This beam carries the moving bed of a desktop 3D printer. 400 a year. Datum: middle of its front end; x right, y back, z up.

- It lies on a flat base plate at z = −20, held from below by M5 screws at x = ±10, y = 62, 205 and 257.
- A 9 mm wide linear rail, 290 long, lies on its left face (x = −20) along z = 10, from y = 5. M3 screws at y = 30, 90, 150, 210 and 270.
- A 6 mm wide toothed belt runs lengthwise at x = 0, one strand at z = 23, the other coming back at z = 10.
- A belt tensioner is held to the front end by M5 screws at x = ±10, z = −10; a switch holder to the rear end by one at x = 10, z = −10.
- Drawer housings hang on the right face at z = ±10.
- Bed and print weigh 1.7 kg. The rail must stay straight.

Every fixing line lies 10 mm off the middle, which is the grid of the stock 40 × 40 profile with eight slots. I saw it from that profile in 6063-T6. Nuts in the slots take the rail, the base screws and the drawers, so none of them needs a hole in the sides.

The returning belt strand decides which profile. This one has a cross-shaped hollow whose upper limb is 11.2 mm wide at z = 10, so a 6 mm belt has 2.6 mm each side. The top has no slot in its middle, and the other strand's teeth pass about 2 mm above it.

Length is 300 mm, which leaves 5 mm beyond the rail at each end. The profile's four cores are 4.2 mm, the tapping size for M5. I tap the two lower ones at the front and the right one at the rear, 17 mm deep. Anodising finishes it. With 17 N on a beam that lies on a plate, strength isn't a question.

CAD program (FreeCAD, mm):

```python
"""Y beam."""

import FreeCAD as App
import Part
from FreeCAD import Vector

BACK = Vector(0, 1, 0)
TAP_DRILL = {2: 1.6, 2.5: 2.05, 3: 2.5, 4: 3.3, 5: 4.2, 6: 5.0}
BEAM_W = 40
BEAM_L = 300
SLOT = 10
BEAM_CORES = [(-SLOT, -SLOT), (SLOT, -SLOT)]


def holes(shape, span, spots, d):
    """Round holes over a span of the Y axis."""
    return shape.cut([Part.makeCylinder(d / 2, span[1] - span[0], Vector(x, span[0], z), BACK) for x, z in spots])


def both(half):
    """An outline from its right half."""
    return [*half, *((-u, v) for u, v in reversed(half) if u)]


def t_slot(at, floor=2.6, mouth=3.1, lead=1.1):
    """The outline of a 20-series slot whose mouth lies at a point and opens upward."""
    return [(at[0] + u, at[1] + v) for u, v in both([(mouth + lead, 0), (mouth, -lead), (mouth, -1.8), (5.2, -1.8), (5.2, -0.8 - floor), (floor, -6)])]


def prism(corners):
    """An (x, z) outline run along the whole beam."""
    points = [Vector(x, 0, z) for x, z in corners]
    return Part.Face(Part.makePolygon(points + points[:1])).extrude(BACK * BEAM_L)


CORE_TAP = 17


def make_y_beam_profile():
    """The stock 40 x 40 profile of the 20 series: eight slots, four cores and a cross-shaped hollow."""
    half, limb = BEAM_W / 2, both([(5.6, 0), (5.6, 13), (2.8, 16), (2.8, 18)])
    bar = Part.makeBox(BEAM_W, BEAM_L, BEAM_W, Vector(-half, 0, -half))
    bar = bar.makeFillet(1.5, [e for e in bar.Edges if e.BoundBox.YLength > BEAM_L / 2])
    cuts = []
    for corners in (t_slot((-SLOT, half), lead=0.4), t_slot((SLOT, half), lead=0.4), limb):
        cutter = prism(corners)
        cuts += [cutter.rotated(Vector(0, 0, 0), BACK, turn) for turn in (0, 90, 180, 270)]
    bar = bar.cut(cuts)
    return holes(bar, (0, BEAM_L), [(x, z) for x in (-SLOT, SLOT) for z in (-SLOT, SLOT)], TAP_DRILL[5])


def make_y_beam():
    """The belt runs over its top and returns through its hollow."""
    beam = make_y_beam_profile()
    beam = holes(beam, (0, CORE_TAP), BEAM_CORES, 5)
    beam = holes(beam, (BEAM_L - CORE_TAP, BEAM_L), BEAM_CORES[1:], 5)
    return beam.removeSplitter()


result = make_y_beam()
Part.show(result)
```
